Inside a drone motor, two ball bearings on an 8 mm shaft have their inner rings clamped end to end by an M5 screw, taken as up to 5 kN. This part carries the clamping force from one inner ring to the other, across the 17.5 mm between them. The inner rings are 11.5 mm outside, and the part must touch nothing but them while it turns with the shaft at up to 5,500 rpm inside a fixed 17 mm bore. 900 are needed a year.

A plain ring, 17.5 mm long, is enough; its care goes into square, parallel ends, since a leaning end would tilt the bearings. It is turned from 7075, with both faces finished true to the bore.

The bore is 8.2 mm, 0.1 mm clear of the shaft all round, so that it slides on and the bearings alone locate on the shaft. The outside is 10 mm, which keeps its faces well within the 11.5 mm inner rings and away from the bearings' shields. It also leaves 3.5 mm to the fixed bore.

That gives a section of 25.7 mm², and 5 kN makes 195 MPa. 7075 yields at about 500 MPa, so the ring doesn't shorten and let the clamp go slack. It is tumbled to take off burrs, which could otherwise hold the rings apart or find their way into the bearings.

The part in CadQuery (millimetres):

```python
"""Bearing spacer."""

import cadquery as cq

SPIGOT_H = 2.5
STATOR_Z = 9
STACK = 18
TOWER_TOP = STATOR_Z + STACK
BEARING_W = 6
BEARING_SPACER_D = 10
BEARING_SPACER_BORE = 8.2
BEARING_SPACER = TOWER_TOP + SPIGOT_H - 2 * BEARING_W
bore = BEARING_SPACER_BORE
d = BEARING_SPACER_D
thick = BEARING_SPACER

result = cq.Workplane("XY").circle(d / 2).circle(bore / 2).extrude(thick)
```
